A drone's tail needs its lower shell: it closes the underside of the bay that holds the power board's cables, and covers the two rear arm hinges from below. We make 20,000 a year.

Measure from the rear cross beam's centre, x aft, z up; when the drone stands, the beam leans 6° with its aft side low. The beam's underside is at z = -32, with M4 threads at (0, ±84) and (62, ±30); the board's shelf reaches aft to x = 86. Behind the beam your shell meets the upper one at z = 32, with screws going up into it at (98, ±26). Hinge pins at (-14.4, ±218.7) end at z = -45, and the arms swing above that. Landing legs leave the beam ahead of x = -25 near y = ±147, and the shell goes on after they are fitted. A radar lead with its small plug comes out near (40, 80). Cables hang to z = -45. Hosing, mud and sun are daily.

This shell sees mud and sun but hardly any load, so it is ASA, moulded with a 2.2 mm wall. Its floor lies at z = -70, which leaves room for the hanging cables.

The rim follows three levels: z = -32 under the beam, 32 behind it to meet the upper shell, and -46 round the hinges, just below the pin ends. The mould parts on those steps. Keeping the shell behind the legs lets it slide up along them.

Water runs in with the arms, so under the beam a rib at y = ±165 parts each hinge hood from the cable bay, and each hood has its own 5 mm drain. A third drain serves the bay.

Behind the beam a rib that stops at z = -32 leaves a slot 64 mm high and 1 to 6 mm wide between the beam's end and the shell's back wall, and water gets through it into the bay. So the rib turns at (54, ±164) toward (66, ±154), where the upper shell's partition comes down, and rises to z = 32 from there on, uncut by the step at the hinge. Rib and beam both need draft, so the gap between them grows from 0.6 mm at the beam's underside to 1.9 at its top; a bead of peelable silicone, laid from above before the upper shell goes on, closes it. The tall rib's foot is 3 mm thick, which may show as a shallow sink mark outside.

The floors fall aft by 6°, so the drains sit at their aft ends, at (50, ±172) and (81, 0); at (12, ±190) and (48, 0) they would leave puddles about 4 mm deep behind them. At the bay's two sides a low lip in the floor, near y = ±104, still holds back about 1 mm. The radar lead passes a 12 mm hole at (40, 80), big enough for its plug but left open, so some spray can enter there.

Screws sit in deep wells: four end under the beam, and two long ones reach the upper shell.

The model, in build123d:

```python
"""Tail belly."""

import math
from build123d import *

def tan(a):
    return math.tan(math.radians(a))


SIDES = (1, -1)
X = (1, 0, 0)
Z = (0, 0, 1)
NY = (0, -1, 0)
CUT = Mode.SUBTRACT
SHUT_DRAFT = 3  # of open ends and steps, where a mould's halves shut on each other
BEAM_HALF = 32
BEAM_X = 25
BELLY_SCREWS = [(x, s * y) for x, y in ((0, 84), (62, 30)) for s in SIDES]
SHELL_BLEND, SHELL_WALL = 10, 2.2
NOSE = [(-21, 112, 32), (95, 112, 32), (204, 60, 32), (2, 88, 108), (60, 88, 108), (-14, 88, -67), (80, 88, -67), (160, 50, -67)]
SNOUT = [(95, 112, 32), (204, 60, 32), (80, 101, 62), (201, 56, 57)]
BROW = [(84, 104, 44), (156, 62, 44), (58, 86, 106), (140, 54, 100)]
PEDESTAL = [(14, 56, 70), (122, 56, 70), (32, 42, 134), (102, 42, 134)]
TAIL = [(-21, 112, 32), (62, 112, 32), (104, 66, 32), (-19, 96, 56), (52, 96, 56), (86, 58, 56), (-17, 98, -60), (55, 98, -60), (84, 62, -60)]
WING = [(-17, 184, 32), (6, 184, 32), (40, 160, 32), (-16, 180, 38), (4, 180, 38), (36, 158, 38)]
KNUCKLE = [(-16.5, 60, 32), (57, 60, 32), (57, 182, 32), (4, 224, 32), (-16.5, 224, 32), (-15.5, 122, 66), (34, 122, 66), (34, 176, 66), (-2, 208, 66), (-15.5, 208, 66),
           (12, 108, -58), (52, 108, -58), (52, 180, -58), (2, 218, -58), (-8, 218, -58)]  # round each rear hinge
CHEEK = [(-90, 139, -90), (-20, 139, -90), (-90, 195.5, -90), (-20, 195.5, -90), (-87, 141, 42), (-87, 193.5, 42), (-58, 146, 62), (-58, 186, 62), (-6, 141, 60), (-6, 193, 60)]
HOOD_Y = 169
HOOD_Z = 46
TAIL_FLOOR = -70
TIP_SCREWS = {"front": [(190, s * 30) for s in SIDES], "rear": [(98, s * 26) for s in SIDES]}


def oblong(x0, x1, y0, y1):
    return [(x0, y0), (x1, y0), (x1, y1), (x0, y1)]


def outline(corners, radius=0, inset=0):
    """A sketch of a polygon with round corners, moved in by inset."""
    if sum(a[0] * b[1] - b[0] * a[1] for a, b in zip(corners, corners[1:] + corners[:1])) < 0:
        corners = corners[::-1]
    moved = []
    for a, b, c in zip(corners[-1:] + corners, corners, corners[1:] + corners[:1]):
        p, q = (Vector(b) - Vector(a)).normalized(), (Vector(c) - Vector(b)).normalized()
        moved.append((Vector(b) + Vector(Z).cross(p + q) * (inset / (1 + p.dot(q))), radius - math.copysign(1, p.cross(q).Z) * inset))
    with BuildSketch() as sketch:
        Polygon(*((at.X, at.Y) for at, _ in moved), align=None)
        for at, r in moved if radius else ():
            fillet(sketch.vertices().sort_by_distance(at)[0], r)
    return sketch.sketch.face()


def prism(corners, z0, z1, draft=0, radius=0, inset=0, on=Plane.XY):
    """An outline drawn from z0 to z1, narrowing by its draft."""
    ends = [on * Pos(0, 0, z) * outline(corners, radius, inset + abs(z - z0) * tan(draft)) for z in (z0, z1)]
    return Solid.make_loft([end.outer_wire() for end in ends], ruled=True)


def pad(*sizes, mode=Mode.ADD, **words):
    add(prism(*sizes, **words), mode=mode)


def peg(at, d, z0, z1, draft=0, on=Plane.XY):
    """A round of d at z0, narrowing toward z1 by its draft."""
    base = Plane(on.from_local_coords((*at, z0)), on.x_dir, on.z_dir * math.copysign(1, z1 - z0))
    high = abs(z1 - z0)
    return Solid.make_cone(d / 2, d / 2 - high * tan(draft), high, base) if draft else Solid.make_cylinder(d / 2, high, base)


def bosses(spots, *sizes, mode=Mode.ADD, **words):
    add([peg(at, *sizes, **words) for at in spots], mode=mode)


def bores(*sizes, **words):
    bosses(*sizes, mode=CUT, **words)


SIDE_VIEW = Plane(origin=(0, 0, 0), x_dir=X, z_dir=NY)


def faceted(corners, blend):
    """The convex body through the corners, grown by blend so that every edge is a round."""
    with BuildPart() as body:
        ConvexPolyhedron(corners)
        offset(amount=blend, kind=Kind.ARC)
    return body.part.solid()


def mirrored(corners):
    return [(x, s * y, z) for x, y, z in corners for s in SIDES]


SHELL = {"front": [(mirrored(NOSE), 0, 0), (mirrored(WING), 0.6, 3), (mirrored(BROW), 0, 3), (mirrored(PEDESTAL), 0, 3), (mirrored(SNOUT), 0.6, 0)],
         "rear": [(mirrored(TAIL), 0, 0), *(([(x, s * y, z) for x, y, z in corners], 0, 0) for corners in (KNUCKLE, CHEEK) for s in SIDES)]}  # each body's corners, set-back and root radius
BELLY = {"front": SHELL["front"][:1], "rear": SHELL["rear"][:3]}


def shell_body(bodies, inset):
    with BuildPart() as body:
        for corners, back, root in bodies:
            add(faceted(corners, SHELL_BLEND - inset - back))
            if root:
                fillet(body.edges(Select.NEW), root + inset)
    return body.part.solid()


def over_belly():
    return prism([*BELLY_STEP, (260, 200), (-200, 200)], -300, 300, on=SIDE_VIEW)


def over_tail_belly():
    with BuildPart() as room:
        add(over_belly())
        for s in SIDES:
            pad(oblong(-200, 260, s * (HOOD_Y - 1), s * 300), -HOOD_Z, 200, -SHUT_DRAFT)
            pad(oblong(50, 59, s * 160, s * 167), 0, BEAM_HALF, mode=CUT)  # spares the end of the tall rib
    return room.part


def partition(line, z0, z1, side):
    """A rib along a line of points, which thickens from z0 to z1."""
    spots = [Vector(x, side * y) for x, y in line]
    return [prism(oblong(-0.4, (b - a).length + 0.4, -0.6, 0.6), z0, z1, -0.55, on=Plane(a, b - a, Z)) for a, b in zip(spots, spots[1:])]


BELLY_STEP = [(-200, -BEAM_HALF), (BEAM_X + 0.5, -BEAM_HALF), (BEAM_X + 4, BEAM_HALF), (260, BEAM_HALF)]


def lower_shell(end, ribs=()):
    """Hollows the cover under the cross beam, with screw wells up to the beam and up to the upper cover."""
    wells = ((BELLY_SCREWS, -BEAM_HALF), (TIP_SCREWS[end], BEAM_HALF))
    add(shell_body(BELLY[end], 0))
    add(shell_body(BELLY[end], SHELL_WALL) - [*(peg(at, 12.5, z, -90, -1) for spots, z in wells for at in spots), *ribs], mode=CUT)
    for spots, z in wells:
        bores(spots, 8.6, z - 2.5, -90, -1)
        bores(spots, 4.5, z, z - 2.5)


RADAR_LEAD = (40, 80)
# Line and top of the ribs that part each hood from the bay: under the beam, then behind it, where a bead of silicone fills the gap to the beam
HOOD_WALLS = [([(-30, HOOD_Y - 4), (54, 164)], -BEAM_HALF), ([(54, 164), (66, 154)], BEAM_HALF)]

with BuildPart() as belly:
    lower_shell("rear", [rib for s in SIDES for line, top in HOOD_WALLS for rib in partition(line, top, -90, s)])
    add(over_tail_belly(), mode=CUT)
    bores([(50, s * 172) for s in SIDES], 5, -HOOD_Z, -90)  # drains of the hoods, at the low end of their floors
    bores([RADAR_LEAD], 12, TAIL_FLOOR, TAIL_FLOOR + SHELL_WALL)
    bores([(81, 0)], 5, TAIL_FLOOR, TAIL_FLOOR + SHELL_WALL)  # drain of the bay, likewise

result = belly.part
```
